A small stepper motor of 16 N mm must turn a lead screw in line with it, without taking any of the screw's thrust within the working stroke, and without slip in either direction; 2,000 a year. Measured from the motor's mounting face, a plate fills the first 1.9 mm; the 4 mm shaft is 10 mm long, with a flat 1.5 mm from its axis from 3 mm onward; and the screw ends 10.34 mm away in a 2.1 mm square, 4.3 mm long. The part's far face, 14.34 mm from the motor, also serves as the hard stop for a plate that the screw drives.

Within the working stroke, thrust stays out of the motor if the screw can slide in its drive, so one end is a loose square hole and the other is clamped to the shaft. Free-cutting brass turns, drills and broaches easily.

The length of 11.5 mm runs from the stop face to 2.84 mm from the motor, clear of its plate. The square hole is 2.18 mm, 0.08 mm over the screw's square, and 4.2 mm deep. It starts as a 2.25 mm drilled hole, so the broach only has to cut the corners. The price of the loose fit is a few degrees of backlash at each reversal.

The shaft's bore is 4 mm and 7.3 mm deep. An M2.5 set screw, 8 mm from the stop face, bears on the flat. With the flat 1.5 mm from the axis and a 3 mm screw, an outside diameter of 9 mm leaves the screw flush, with 2.5 mm of thread.

The model, in build123d:

```python
"""Coupling. z = 0 is the stop face, 14.34 mm from the motor's mounting face, and z runs toward the motor."""

from math import radians, tan
from build123d import *

TANG = 2.1
COUPLING_D, COUPLING_L, COUPLING_WEB, COUPLING_SQUARE, SET_SCREW_D, SET_SCREW_AT = 9, 11.5, 4.2, TANG + 0.08, 2.5, 8
SHAFT_D = 4


def prism(points, z0, z1, draft=0, on=Plane.XY, r=0):
    """A polygon drawn at z0 and extruded to z1; it narrows on the way by the draft, and r rounds its corners."""
    with BuildPart() as part:
        with BuildSketch(on.offset(z0)):
            Polygon(*points, align=None)
        extrude(amount=abs(z1 - z0), dir=on.z_dir * (1 if z1 > z0 else -1), taper=draft)
        if r:
            fillet([e for e in part.edges() if abs((e % 0).dot(on.z_dir)) > 0.5], r)
    return part.part


def bar(x0, x1, y0, y1, z0, z1, draft=0, on=Plane.XY, r=0):
    x0, x1, y0, y1 = *sorted((x0, x1)), *sorted((y0, y1))
    return prism([(x0, y0), (x1, y0), (x1, y1), (x0, y1)], z0, z1, draft, on, r)


def peg(x, y, d, z0, z1, draft=0, on=Plane.XY):
    """A round of diameter d at z0 that runs to z1, and narrows on the way by the draft."""
    foot, length = Plane(on.from_local_coords((x, y, z0)), z_dir=on.z_dir * (1 if z1 > z0 else -1)), abs(z1 - z0)
    return Solid.make_cone(d / 2, d / 2 - length * tan(radians(draft)), length, foot) if draft else Solid.make_cylinder(d / 2, length, foot)


def plate(size, r, draft=0):
    return bar(-size[0] / 2, size[0] / 2, -size[1] / 2, size[1] / 2, 0, size[2], draft, r=r)


with BuildPart() as coupling:
    Cylinder(COUPLING_D / 2, COUPLING_L, align=(Align.CENTER, Align.CENTER, Align.MIN))
    chamfer(coupling.edges().filter_by(GeomType.CIRCLE), 0.3)
    add([peg(0, 0, SHAFT_D, COUPLING_WEB, COUPLING_L), plate((COUPLING_SQUARE, COUPLING_SQUARE, COUPLING_WEB), 0), peg(0, 0, 2.25, 0, COUPLING_WEB)], mode=Mode.SUBTRACT)
    add(peg(0, SET_SCREW_AT, SET_SCREW_D, 0, COUPLING_D, on=Plane.XZ), mode=Mode.SUBTRACT)

result = coupling.part
```
